We need the plate that ties a gripper's motor, worm and casing together. Origin: worm axis at the motor's face, z up; millimetres.

Below hangs the motor, centred at x −15.3, with an 8 mm pilot and M2.5 threads 4 deep on an 11 mm radius at 90°, 180° and 270°. The worm's lower bearing, 14 × 5, ends flush at z 6, and pushes down with about 1,000 N in opening. A gear turns just above, from z 6.3. The casing's posts rest at z 6, with M3 threads at (±5, ±21) and 3 mm dowels at (5.5, 27.5) and (−5.5, −27.5). A circuit board hangs on M3 standoffs at (0, ±28) and (26.5, 10). A 4 mm pin at (29, 0) clocks the gripper on its coupling.

Room is 66.6 across, less four bolt columns of 6 mm radius at (±18, ±24) that run out to the wall. 2,000 a year, in light grease.

Everything here hangs on hole positions, above all the 15.3 mm between motor and worm, which sets the gear mesh. One flat plate, milled from 6061 bar, can have pilot, bearing seat and dowel holes cut in one clamping.

It is a 65 mm disc, 6 mm thick, with four bays of 7 mm radius that clear the bolt columns by 1 mm, and by 0.8 mm at the rim. The bearing seat is 5 mm deep, over an 11 mm through bore. That leaves a ledge 1 mm thick for the outer ring to stand on. The full thrust shears it with 1,000 N / (π × 14 × 1 mm²) = 23 MPa, which 6061 bears easily, so the worm needs no separate thrust plate.

The motor's screw heads are sunk 3 mm. An M2.5×6 screw then enters the motor by 3 mm, short of the bottom of its thread. The standoffs screw straight into the plate, and the pins are pressed in.

CAD program (CadQuery, mm):

```python
"""Motor mount. The worm's lower bearing stands on the floor of its seat, which takes the thrust of opening"""

from math import cos, radians, sin
import cadquery as cq

PLAY = 0.02
CLEAR = {2: 2.4, 2.5: 2.9, 3: 3.4, 4: 4.5, 5: 5.5, 6: 6.6, 8: 8.5}
COUNTERBORE = {2.5: 5, 3: 6, 4: 8, 5: 9, 6: 11}
BEARING_GRIP = 0.008
BEARINGS = {"6805": (25, 37, 7), "6803": (17, 26, 5), "705": (5, 14, 5)}


def bearing_seats(number):
    """Ground journal, bore for the bonded outer ring, and width."""
    bore, outside, width = BEARINGS[number]
    return bore + BEARING_GRIP, outside + 2 * PLAY, width


INDEX_AT = (29, 0)
INDEX_D = 4
GRIPPER_BOLT = (18, 24)
SPUR_MODULE = 0.3
PINION_TEETH = 12
WHEEL_TEETH = 90
MOTOR_X = -SPUR_MODULE * (PINION_TEETH + WHEEL_TEETH) / 2
MOTOR_SCREW_R = 11
MOUNT_T = 6
MOUNT_POSTS = [(5, 21), (5, -21), (-5, 21), (-5, -21)]
MOUNT_BORE_D = 11
MOTOR_PILOT_D = 8
BOARD_POSTS = [(0, 28), (0, -28), (26.5, 10)]
MOUNT_DOWELS = [(5.5, 27.5), (-5.5, -27.5)]
MOUNT_DOWEL_D = 3
GRIPPER_BOARD_R = 32.5
BOLT_RELIEF_R = 7


def polar(radius, angle, centre=(0, 0)):
    return centre[0] + radius * cos(radians(angle)), centre[1] + radius * sin(radians(angle))


def gripper_bolts():
    return [(i * GRIPPER_BOLT[0], j * GRIPPER_BOLT[1]) for i in (1, -1) for j in (1, -1)]


def drum(thickness):
    """A disc that clears the four bolt columns."""
    return (
        cq.Workplane("XY")
        .circle(GRIPPER_BOARD_R)
        .extrude(thickness)
        .pushPoints([(x, 1.2 * y) for x, y in gripper_bolts()])
        .slot2D(0.4 * GRIPPER_BOLT[1] + 2 * BOLT_RELIEF_R, 2 * BOLT_RELIEF_R, 90)
        .cutThruAll()
    )


def motor_screws():
    return [polar(MOTOR_SCREW_R, angle, (MOTOR_X, 0)) for angle in (90, 180, 270)]


_, seat_d, width = bearing_seats("705")
result = (
    drum(MOUNT_T)
    .faces(">Z")
    .workplane(origin=(0, 0, MOUNT_T))
    .cboreHole(MOUNT_BORE_D, seat_d, width)
    .pushPoints([(MOTOR_X, 0)])
    .hole(MOTOR_PILOT_D)
    .pushPoints(motor_screws())
    .cboreHole(CLEAR[2.5], COUNTERBORE[2.5], MOUNT_T / 2)
    .pushPoints(MOUNT_POSTS)
    .hole(CLEAR[3])
    .pushPoints(BOARD_POSTS)
    .hole(3)
    .pushPoints(MOUNT_DOWELS)
    .hole(MOUNT_DOWEL_D)
    .pushPoints([INDEX_AT])
    .hole(INDEX_D)
)
```
